- A plastic deck, cut free by two long slots, sags when someone leans on it. This part catches it before it touches the moving drive.
- Two per machine, at y = ±50 mm; 1,600 a year. One design for both places.
- Datum: cover's hip end (x), table (z).
- Ends: upright steel faces at x = 8.5 and 646, each with one M4 screw at z = 30, 11 mm to the right of the part's left face.
- Deck underside: about z 47 at x 30, 51 at x 150, 54.5 at x 200, 58 at x 230, then 63 from x 262 on.
- A carriage floor passes below, top at z 14. A nut yoke passes within 30 mm of the centre line, up to z 35.
- The left one carries two limit switches on M2 screws, 9.5 mm apart, centred at x 24.7 and 630.8, z 28.4.
- Load: 300 N anywhere along it.

A beam on edge suits a long span with little width. I cut a 2 mm aluminium web whose top follows the deck half a millimetre below it, so the deck is free until someone leans on it.

The web starts at z = 17, which leaves 3 mm over the carriage floor. The worst place is near x = 200, where the web is 37 mm high: 300 N gives 40 N m, and 40,000 / 456 = 88 MPa without counting the flange. The alloy yields at about 190 MPa. The free top edge could still buckle sideways, so that needs a load test.

A 14 mm flange along the bottom stiffens the web and stays 7 mm clear of the yoke. An 18 mm tab at each end takes a clinch nut, because 2 mm of aluminium is too thin for an M4 thread. The tabs are bent before the long flange. Both pieces get the switch holes, so there is only one part to stock.

The part in build123d (millimetres):

```python
"""Deck bearer. The slots cut the deck free; when someone leans on it, it comes down on two of these and stays clear of the drive.

It is drawn lying on its left face: x runs from the cover's hip end, y is the height over the table, and z runs from the left face to the right.
"""

import math
from collections import namedtuple
from build123d import *

SIDES = (-1, 1)  # along x: toward the hip end, away from it
CLEAR = {2: 2.4, 3: 3.4, 4: 4.5, 5: 5.5, 6: 6.6}  # clearance holes of metric screws
CLINCH_HOLE = {3: 4.2, 4: 5.4, 6: 8.7}  # shanks of self-clinching nuts and standoffs


def tan(degrees):
    return math.tan(math.radians(degrees))


WALL = 3
DECK_Z = 66
PAN_T = 1.5
PAN_X = 7
SCREW_Z = 28
PLATE_T = 3
BULKHEAD_X = 646
BEARER_T = 2
BEARER_Z = 17
BEARER_FLANGE = 14
BEARER_TAB = 18
BEARER_TAB_Z = (22, 38)
BEARER_NUT = 11
BEARER_TOP = [(30, 46.3), (150, 50.7), (200, 54), (230, 57.8), (262, DECK_Z - WALL - 0.5)]  # half a millimetre under the deck
CARRIAGE_BACK = -32
CARRIAGE_FRONT = 25
CARRIAGE_Z = 11
STOP_T = 3
YOKE_X = (-7, 24)
CARRIAGE_MIN = PAN_X + PAN_T + STOP_T - CARRIAGE_BACK
CARRIAGE_MAX = BULKHEAD_X - STOP_T - YOKE_X[1]
Switch = namedtuple("Switch", "case below pitch hole hinge reach wide terminal_pitch terminal")
END_SWITCH = Switch((19.8, 10.2, 6.4), 2.9, 9.5, 2.35, (-8.6, 7.6), 16, 3.6, 8, (3.2, 6.4))
ROLLER_R, ROLLER_RISE, ARM_LIFT = 2.4, 3.4, 12.5
ARM_OPENS = 7.5
ARM_PRESSED = 9


def roller(switch, pressed):
    """The roller's centre, with the lever pressed so far."""
    return Vector(switch.hinge) + Vector(switch.reach, ROLLER_RISE).rotate(Axis.Z, ARM_LIFT - pressed)


END_LEAD = 1.5
END_NOTCH = (6, 10)
END_SWITCH_Z = round(CARRIAGE_Z + PLATE_T + ROLLER_R + roller(END_SWITCH, ARM_PRESSED).Y, 1)
END_EDGE = roller(END_SWITCH, ARM_OPENS).X - math.sqrt(ROLLER_R**2 - (END_SWITCH_Z - CARRIAGE_Z - PLATE_T - roller(END_SWITCH, ARM_OPENS).Y) ** 2)
END_SWITCH_X = [round(x - s * (END_LEAD + END_NOTCH[0] + END_EDGE), 1) for s, x in zip(SIDES, (CARRIAGE_MIN + CARRIAGE_BACK, CARRIAGE_MAX + CARRIAGE_FRONT))]
END_SCREWS = [(x + s * END_SWITCH.pitch / 2, END_SWITCH_Z) for x in END_SWITCH_X for s in SIDES]


def allowance(angle, radius, t):
    """Length of a bend in the flat."""
    return math.radians(abs(angle)) * (radius + k_factor(radius, t) * t)


def k_factor(radius, t):
    return 0.38 if radius <= t else 0.43 if radius <= 3 * t else 0.5


def flange(corner, height, angle, radius, t):
    """Where the bend line and the flange's edge lie in the flat, for a flange measured from the sharp outside corner."""
    setback = (radius + t) * tan(angle / 2)
    line = corner - setback + allowance(angle, radius, t) / 2
    return line, line + allowance(angle, radius, t) / 2 + height - setback


def folded(blank, t, bends, base=(0, 0)):
    """The blank, t thick, bent up along each (from, to, angle, radius); the flap lies to the right of its line."""
    zones = []
    for start, end, angle, radius in bends:
        line = Vector(end) - Vector(start)
        out, width = line.normalized().cross(Vector(0, 0, 1)), allowance(angle, radius, t)
        zones.append((Vector(start) - out * width / 2, line, out, width, angle, radius))
    flats = blank.cut(*[Face(Wire.make_polygon([p, p + line, p + line + out * w, p + out * w])) for p, line, out, w, _, _ in zones]).faces()
    solids, todo = [], [(Vector(base), Location())]
    while todo:
        point, place = todo.pop()
        flat = min(flats, key=lambda f: f.distance_to(point))
        solids.append(Solid.extrude(flat, (0, 0, t)).moved(place))
        for p, line, out, width, angle, radius in zones:
            if flat.distance_to(p + line / 2) < 1e-4:
                hinge = Axis(p + Vector(0, 0, t + radius), -line)
                edge = Face(Wire.make_polygon([p, p + line, p + line + Vector(0, 0, t), p + Vector(0, 0, t)]))
                solids.append(Solid.revolve(edge, angle, hinge).moved(place))
                turn = Location(hinge.position) * Location((0, 0, 0), hinge.direction, angle) * Location(-hinge.position)
                todo.append((p + line / 2 + out * (width + 0.5), place * turn * Location(-out * width)))
    return solids[0].fuse(*solids[1:]).clean()


RELIEF = 4
BEARER_ENDS = [tuple(s * v for v in flange(s * x, BEARER_TAB, 90, BEARER_T, BEARER_T)) for s, x in zip(SIDES, (PAN_X + PAN_T, BULKHEAD_X))]  # bend line and edge
BEARER_SPAN = [line - s * RELIEF for s, (line, _) in zip(SIDES, BEARER_ENDS)]
BEARER_LINE, BEARER_EDGE = (-v for v in flange(-BEARER_Z, BEARER_FLANGE, 90, BEARER_T, BEARER_T))
BEARER_BENDS = [
    *[((line, BEARER_TAB_Z[s < 0]), (line, BEARER_TAB_Z[s > 0]), 90, BEARER_T) for s, (line, _) in zip(SIDES, BEARER_ENDS)],
    ((BEARER_SPAN[0], BEARER_LINE), (BEARER_SPAN[1], BEARER_LINE), 90, BEARER_T),
]


def deck_bearer_blank():
    (near, far), (low, high) = BEARER_SPAN, BEARER_TAB_Z
    with BuildSketch() as blank:
        Polygon((near, BEARER_EDGE), (far, BEARER_EDGE), (far, BEARER_TOP[-1][1]), *BEARER_TOP[::-1], (near, BEARER_TOP[0][1] - 2), align=None)
        with Locations((BEARER_ENDS[0][1], low)):
            RectangleRounded(BEARER_ENDS[1][1] - BEARER_ENDS[0][1], high - low, 3, align=(Align.MIN, Align.MIN))
        with Locations(*[(edge - s * (BEARER_TAB - BEARER_NUT), (low + high) / 2) for s, (_, edge) in zip(SIDES, BEARER_ENDS)]):
            Circle(CLINCH_HOLE[4] / 2, mode=Mode.SUBTRACT)
        with Locations(*END_SCREWS):
            Circle(CLEAR[2] / 2, mode=Mode.SUBTRACT)
    return blank.sketch


with BuildPart() as bearer:
    add(folded(deck_bearer_blank(), BEARER_T, BEARER_BENDS, (BULKHEAD_X / 2, SCREW_Z)))

result = bearer.part
```
